Beyond the end of its sliding rail, a firestop collar has an open stretch of channel that must be filled down to the cable tray. Measured from the collar's front (y, wall at 81.5 mm) and mid-height (z), the channel's lips have inner faces at y=3 and y=77.75 and end at z=83.5, its lining lies at z=92, with a 3 mm stud and its 22 mm washer standing up to 2.5 mm proud of it, and the tray's face is at z=76; the tray is open at the top, and between its sides the upper channel faces a foam block at z=73.5 instead; lengthwise the stretch is 112 mm, between a foam pad at one end and another at the other. The filler must stay up in the upper channel by itself while the collar is open, stop draughts at up to 54 °C and char in a fire. Each year takes 4,000.

To hang in the upper channel without glue, the pad has to grip the lips. Its upper part is 76.75 mm wide for a gap of 74.75 mm, a squeeze of 1 mm a side, and it stands 8.5 mm deep between them.

Below the lips the section widens to 80.5 mm and is 11 mm thick. This part reaches from y=3 to y=83.5, so it covers the rear lip's edge and presses 2 mm into the wall. In total the pad is 19.5 mm thick, and the tray squeezes it to 16 mm. Over the tray's open top the foam block overlaps it by only 1 mm, which the two foams share, so there the pad stays at least 18.5 mm thick and the joint is closed with no more than that 1 mm in hand.

It is 114 mm long, 2 mm over the space, to close the joints at the ends. Graphite-filled polyurethane foam gives the softness and the char. It also yields to the lining's stud and washer, which press up to 2.5 mm into the pad's back. A contour-cut profile sawn to length also lets other collar widths use the same section.

The part in build123d (millimetres):

```python
"""Short pad. Fills the channel beyond the rail's end, squeezed between its lips.

Here y runs from the collar's front, but z = 0 is the pad's tray side, 72.5 mm from the collar's mid-height,
and x = 0 is the pad's end next to the rail.
"""

from build123d import *

WIDTH, HEIGHT, DEPTH = 413, 203, 81.5
T, BEND_R = 1.5, 1.5
PLAY, LIP_PLAY = 0.5, 0.75  # between the webs and the rear lips of channel and rail, for coat and bends
TOP = HEIGHT / 2
BEND = BEND_R + T
RAIL_END = 273.5
RAIL_LIP = 21
LIP_Z = TOP - RAIL_LIP
CHANNEL_Z = TOP - T - PLAY
CHANNEL_Y = DEPTH - T - LIP_PLAY
CHANNEL_LIP_Z = LIP_Z + BEND  # the lips end where the rail's returns begin to curve
LINING_T = 6
LINING_Y = T + BEND
LINING_W = CHANNEL_Y - BEND - LINING_Y
CHANNEL_FACE = CHANNEL_Z - T - LINING_T
TRAY_W, TRAY_H = 356, 152
SQUEEZE, TRAY_SQUEEZE = 1, 3.5  # of the pads, by the block alone and by the tray's height
PAD_Z = TRAY_H / 2 - TRAY_SQUEEZE
BLOCK_W = TRAY_W + 4 * SQUEEZE
FOAM_FRONT, FOAM_BACK = 2 * T, DEPTH + 2 * SQUEEZE
BLOCK_X = (WIDTH - BLOCK_W) / 2

with BuildPart() as part:
    with BuildSketch(Plane.YZ):
        with Locations((FOAM_FRONT, 0)):
            Rectangle(FOAM_BACK - FOAM_FRONT, CHANNEL_LIP_Z - PAD_Z, align=Align.MIN)
        with Locations((FOAM_FRONT - SQUEEZE, CHANNEL_LIP_Z - PAD_Z)):
            Rectangle(LINING_W + 2 * (BEND_R + SQUEEZE), CHANNEL_FACE - CHANNEL_LIP_Z, align=Align.MIN)
    extrude(amount=BLOCK_X + BLOCK_W - RAIL_END + SQUEEZE)

result = part.part
```
